The carriage of a welding positioner rides up and down two posts, and needs four rollers: 480 a year. It moves rarely, slowly and unloaded, but stands under full load, when one roller carries up to 15 kN.

The axle's centre is the datum. The track's face lies 35 mm from it. The track is a bare steel flat, 35 mm wide and 10 mm high, welded along both edges to the post behind it. On the far side a plate leaves 47 mm. Along the axle there are 130 mm between two walls, less a 36.6 mm spacer at each end; keep 0.2 mm of play at every joint. A bought composite bush, 39 mm outside and 50 mm long, is pressed into the roller and runs on the axle. The rollers must also keep the carriage from drifting sideways.

Track and axle fix the running diameter at 70 mm, and the spacers leave 56 mm of length. What remains is how to guide sideways and carry 15 kN.

I turn a flange at each end, 80 mm across and 9.5 mm wide. Between them 37 mm is left for the 35 mm track, 1 mm of play a side. A flange reaches 5 mm down the track's edge and stops 5 mm above the post, so it passes over the weld.

The material is C45. On 35 mm of contact, 15 kN gives a line pressure near 670 MPa, which suits a roller that stands still under load and rolls seldom. The bush sees 15,000 / (35 × 50) = 8.6 MPa. Its 39 mm bore runs straight through, so the roller is simple bar work.

The part in FreeCAD (millimetres):

```python
"""Roller."""

import FreeCAD as App
import Part
from FreeCAD import Vector

LEAD_IN = 0.5
AXLE_D = 35
ROLLER_D = 70
ROLLER_W = 56
ROLLER_RIM = 9.5
ROLLER_BUSH = (AXLE_D, 39, 50)
ROLLER_FLANGE = 80  # it passes over the tracks' welds


def half_section():
    """Half section of the roller in the XZ plane, with a lead-in at each edge that stands out."""
    flange, tread, bore = ROLLER_FLANGE / 2, ROLLER_D / 2, ROLLER_BUSH[1] / 2
    outside = [
        (flange - LEAD_IN, 0),
        (flange, LEAD_IN),
        (flange, ROLLER_RIM - LEAD_IN),
        (flange - LEAD_IN, ROLLER_RIM),
        (tread, ROLLER_RIM),
        (tread, ROLLER_W - ROLLER_RIM),
        (flange - LEAD_IN, ROLLER_W - ROLLER_RIM),
        (flange, ROLLER_W - ROLLER_RIM + LEAD_IN),
        (flange, ROLLER_W - LEAD_IN),
        (flange - LEAD_IN, ROLLER_W),
    ]
    inside = [
        (bore + LEAD_IN, 0),
        (bore, LEAD_IN),
        (bore, ROLLER_W - LEAD_IN),
        (bore + LEAD_IN, ROLLER_W),
    ]
    points = [Vector(r, 0, z) for r, z in outside + inside[::-1]]
    return Part.Face(Part.makePolygon(points + points[:1]))


result = half_section().revolve(Vector(0, 0, 0), Vector(0, 0, 1), 360)
Part.show(result)
```
